The owner of a toy drone changes its battery by hand. This door closes the rear of the battery bay, floor and end. All sizes are from the hinge axis.

- Doorway: 29.5 mm wide. Hinge seats 2.2 mm wide reach 17.3 mm either side of the middle; they are open above and closed later by another part.
- Cell: 26 x 43 x 8.5 mm, 16.5 g. Its underside is 1.1 mm above the axis and its rear face 10 mm behind. It must not slide out, with up to 3 N behind it in a hard landing.
- Catch: the rear edge of a 1.1 mm plate, 18.7 mm behind the axis, underside 13.4 mm above. This edge lies in a notch 16 mm wide; on either side of it the plate runs on to 20.8 mm behind the axis.
- Opens downward by 120° to bare the cell's end and plug.
- No tools; the cell needs air.
- 100,000 a year.

If the door were only an end plate, it would bare just the cell's rear face. So it is a scoop: 20.2 mm of floor plus the end wall. When it swings down, the last 10 mm of the cell lies bare.

It is moulded in ABS, which is springy enough for a latch. Two slits free a tongue 14 mm wide in the end wall, which is 0.8 mm thick. Its barb hooks 0.8 mm over the plate. Over some 13.6 mm of length that is 3 x 0.8 x 0.8 / (2 x 13.6²) = 0.5 % strain, and it takes about 1.3 N at the barb. A fingernail lip outside draws the tongue back, and the same pull opens the door. The lip pulls only 8 mm above the floor, so opening takes more than snapping shut: about 3 N, and 3 x 0.8 x 0.8 / (8 x (3 x 13.6 - 8)) = 0.73 % strain.

The window under the barb weakens the tongue's root, so the barb is only 3 mm wide. Then 10.5 of the tongue's 14 mm stay joined to the floor, and the strain there is 0.73 x 14 / 10.5 = 1.0 %. The corner inside the root is rounded to 0.4 mm. A tongue 1.2 mm thick would take about 10 N at the lip and strain by 1.1 %. With a barb 6 mm wide, only 7.5 mm of it would stay joined, so the strain at the root could reach 1.1 x 14 / 7.5 = 2.1 %, about where ABS yields.

The 2 mm hinge pegs are moulded on. Two ribs on the floor stop the cell after 0.6 mm of play, so the latch carries little of its push. The ribs end 3.8 mm above the axis, so 3 N there is at most 3 x 3.8 / 18.3 = 0.6 N at the barb, which draws the thin tongue back by some 0.1 mm of the barb's 0.8. Six slots let air reach the cell's underside, which covers them; the rest of the bay gets its air through the tongue's slits and the window. A window under the barb lets the mould form it without a slide.

CAD program (build123d, mm):

```python
"""Battery door. About its hinge: a scoop with a sprung tongue in its end wall, which a fingernail draws back; the same pull swings it open.

The door is built about the hinge axis, with +y forward and +z up. But places such as BELLY_Z, BAY_TOP, CELL_Y, CATCH_Y and NAIL_Z
count from the drone's middle and the seam of its shells; HINGE_Y and HINGE_Z carry them over. The tray is the plate that the barb hooks over.
"""

import math
from build123d import *

WALL = 0.7  # the shells, in impact PP
TRAY_T = 1.1
DRAFT = 0.6
GAP = 0.1  # between mouldings that only locate each other
BELLY_Z = -26
FLOOR = BELLY_Z + WALL
CELL = (26, 43, 8.5)
CELL_Y = 1.5
CELL_PLAY = 0.6
CELL_REAR = CELL_Y - CELL[1] / 2
BAY_TOP = -13
DOORWAY_W = 29.8
STOP_X = 7.5
HINGE_Y = -10
HINGE_D = 2
HINGE_OUT = 2.2
HINGE_Z = FLOOR - GAP - HINGE_D / 2
DOOR_W = DOORWAY_W - 0.6
DOOR_L = 20.2
DOOR_T = 1.2
DOOR_VENT, DOOR_VENTS, DOOR_VENT_PITCH, DOOR_STOP = (2.4, 7.4), 6, 4, (4, 2.8)
LATCH_W = 14
LATCH_SLIT = 1.2
LATCH_T, LATCH_ROUND = 0.8, 0.4  # the end wall with its tongue, and the corner inside its root
BARB_W, BARB, BARB_H, BARB_WINDOW, CATCH_Y = 3, 0.8, 2, 2.2, -28.7  # the barb hooks over the tray's rear edge
NAIL_Z, NAIL_W, NAIL_GAP, NAIL_LIP, CHEEK_END = -15.5, 10, 2.2, 2.6, -3  # a lip on the tongue, behind which a fingernail hooks


def rib(x0, x1, y0, y1, root, tip, draft=DRAFT):
    """A rib or pocket with these sides at its tip, drafted toward its root."""
    grow, way = abs(tip - root) * math.tan(math.radians(draft)), math.copysign(1, tip - root)
    w, l = abs(x1 - x0), abs(y1 - y0)
    wedge = Solid.make_wedge(w + 2 * grow, abs(tip - root), l + 2 * grow, grow, grow, w + grow, l + grow)
    return wedge.moved(Pos((x0 + x1) / 2, (y0 + y1) / 2, root) * Rot(90 * way, 0, 0) * Pos(-w / 2 - grow, 0, -l / 2 - grow))


def both_sides(shapes, plane=Plane.XZ):
    return [*shapes, *(shape.mirror(plane) for shape in shapes)]


def barb_window():
    """The window in the door's floor under the barb, and the room above it."""
    face, under = LATCH_T - DOOR_L, BAY_TOP + TRAY_T + GAP - HINGE_Z
    return rib(-BARB_W / 2 - GAP, BARB_W / 2 + GAP, face + 0.2, face + BARB_WINDOW, -HINGE_D / 2, under)


def door_room():
    """The room inside the door, and the slits that free its tongue."""
    face, floor, top = LATCH_T - DOOR_L, HINGE_D / 2, BAY_TOP + TRAY_T + GAP + BARB_H - HINGE_Z
    slit = rib(LATCH_W / 2, LATCH_W / 2 + LATCH_SLIT, -DOOR_L - 1, face + 1, top, floor)
    room = rib(DOOR_T - DOOR_W / 2, DOOR_W / 2 - DOOR_T, face, 1, top, floor)
    room = room.fillet(LATCH_ROUND, room.faces().sort_by(Axis.Z)[0].edges().sort_by(Axis.Y)[:1])  # rounds the tongue's root
    return [room, *both_sides([slit], Plane.YZ)]


floor, waist, top = HINGE_D / 2, NAIL_Z - HINGE_Z, BAY_TOP - HINGE_Z
face, hook, tip = LATCH_T - DOOR_L, top + TRAY_T + GAP, CATCH_Y + BARB - HINGE_Y
with BuildPart() as door:
    with BuildSketch(Plane.XY.offset(waist), mode=Mode.PRIVATE) as plan:  # widest here, where the mould parts
        with Locations((0, 1)):
            Rectangle(DOOR_W + 2 * GAP, DOOR_L + GAP + 1, align=(Align.CENTER, Align.MAX))
    for end in (floor - DOOR_T, hook + BARB_H):
        extrude(plan.sketch, amount=abs(end - waist), dir=(0, 0, end - waist), taper=DRAFT)
    with BuildSketch(Plane.YZ):  # the cheeks slope down to the hinge
        Polygon((face + 0.1, DOOR_L), (face + 0.3, waist), (CHEEK_END, floor), (0, floor), (0, -floor), (2, -floor), (2, DOOR_L), align=None)
    extrude(amount=DOOR_W, both=True, mode=Mode.SUBTRACT)
    add(door_room(), mode=Mode.SUBTRACT)
    add(both_sides([rib(LATCH_W / 2 + 0.5, DOOR_W, -DOOR_L - 1, 0, DOOR_L, top, 0)], Plane.YZ), mode=Mode.SUBTRACT)  # these edges shut against the tray
    with BuildSketch(Plane.YZ):  # barb, with its lead-in on top
        Polygon((face - 0.5, floor), (face + 0.3, floor), (face + 0.3, hook), (tip, hook), (tip, hook + 0.4), (face - 0.2, hook + BARB_H), (face - 0.5, hook + BARB_H), align=None)
    extrude(amount=BARB_W / 2, both=True)
    add(barb_window(), mode=Mode.SUBTRACT)
    lip = -DOOR_L - NAIL_GAP
    with BuildSketch(Plane.YZ):
        Polygon((0.3 - DOOR_L, waist), (lip - DOOR_T, waist), (lip - DOOR_T, waist - NAIL_LIP), (lip, waist - NAIL_LIP), (lip, waist - DOOR_T), (0.3 - DOOR_L, waist - DOOR_T), align=None)
    extrude(amount=NAIL_W / 2, both=True)
    stop = CELL_REAR - CELL_PLAY - HINGE_Y
    add(both_sides([rib(STOP_X - DOOR_STOP[0] / 2, STOP_X + DOOR_STOP[0] / 2, stop - DOOR_T, stop, floor, floor + DOOR_STOP[1])], Plane.YZ))  # keep the cell in
    with BuildSketch():
        with Locations((0, (stop - floor) / 2)):
            with GridLocations(DOOR_VENT_PITCH, 0, DOOR_VENTS, 1):
                SlotOverall(DOOR_VENT[1], DOOR_VENT[0], rotation=90)
    extrude(amount=floor, both=True, mode=Mode.SUBTRACT)
    Cylinder(HINGE_D / 2, DOORWAY_W + 2 * HINGE_OUT, rotation=(0, 90, 0))
    chamfer([edge for end in (0, -1) for edge in door.faces().sort_by(Axis.X)[end].edges()], 0.3)

result = door.part
```
